A small camera on a robot's arm is tilted by a servo, 50 mm from the camera's axis. This gear passes the motion on, midway between the two.

The gears on both sides have 25 teeth of module 1 and 20° pressure angle. Their teeth lie from 5.5 to 9.5 mm above the arm's plate. Our gear turns on a fixed stainless shoulder screw in that plate: 4.96 mm diameter, 10 mm long from the plate to the underside of its 9 mm head. The camera must turn as far as the servo does.

Peak torque is 1 N m, speed 60° a second, travel half a turn. It's out in the open, in dry air with some dust, and nobody will oil it. One per robot, so 10 a year.

With 25 mm to each neighbour the gear needs 25 teeth of module 1. Its two neighbours are alike, so the ratio is 1:1. The tooth force is 1,000 / 12.5 = 80 N. Both neighbours push the same way, so the bore carries 160 N.

I turn and hob it from C360 brass. It runs on the stainless screw without a bush or oil. The teeth sit at the bore's outer end, their middle 1.7 mm from its chamfer, so the load bears on only about 3 × 1.7 = 5.1 mm of it. The pressure peaks at that end, at about 2 × 160 / (5 × 5.1) = 12.5 N/mm². That's a tenth of the brass's yield strength or less, and at 60° a second the bore rubs at only 2.6 mm/s, so brass will do. Teeth 4 mm wide bend with about 59 N/mm², so there's no need for steel.

A 12 mm hub on the plate's side makes the gear 9.6 mm long. It lifts the teeth into the neighbours' plane and gives the bore length, so the gear doesn't wobble. The screw's 10 mm shoulder leaves 0.4 mm of end float. The bore is plain, 5 mm for 0.04 mm of clearance on the screw, with 0.3 mm chamfers, since the gear only passes the motion on.

The model, in CadQuery:

```python
"""Idler gear. z = 0 is the teeth's outer face, and z points toward the arm's plate."""

import math
import cadquery as cq

BACKLASH = 0.1
module, teeth, width, bore, hub, length = 1, 25, 4, 5, 12, 9.6


def polar(radius, angle):
    return radius * math.cos(math.radians(angle)), radius * math.sin(math.radians(angle))


def spur_outline(module, teeth):
    """Involute teeth of 20 degrees, with a gap on +x."""
    pitch, angle, step = module * teeth / 2, math.radians(20), 360 / teeth
    base, root, tip = pitch * math.cos(angle), pitch - 1.25 * module, pitch + module

    def involute(a):
        return math.tan(a) - a

    def half(r):
        at_pitch = (math.pi * module / 2 - BACKLASH) / (2 * pitch)
        return math.degrees(at_pitch + involute(angle) - involute(math.acos(min(1, base / r))))

    middle = (base + tip) / 2
    outline = cq.Workplane("XY").moveTo(*polar(root, step / 2 - half(base)))
    for k in range(teeth):
        mid = (k + 0.5) * step
        outline = (
            outline.lineTo(*polar(base, mid - half(base)))
            .threePointArc(polar(middle, mid - half(middle)), polar(tip, mid - half(tip)))
            .threePointArc(polar(tip, mid), polar(tip, mid + half(tip)))
            .threePointArc(polar(middle, mid + half(middle)), polar(base, mid + half(base)))
            .lineTo(*polar(root, mid + half(base)))
            .threePointArc(polar(root, mid + step / 2), polar(root, mid + step - half(base)))
        )
    return outline.close()


result = (
    spur_outline(module, teeth)
    .extrude(width)
    .faces(">Z")
    .workplane()
    .circle(hub / 2)
    .extrude(length - width)
    .faces(">Z")
    .workplane()
    .hole(bore)
    .faces(">Z")
    .edges()
    .chamfer(0.3)
    .faces("<Z")
    .edges(cq.selectors.NearestToPointSelector((0, 0, 0)))
    .chamfer(0.3)
)
```
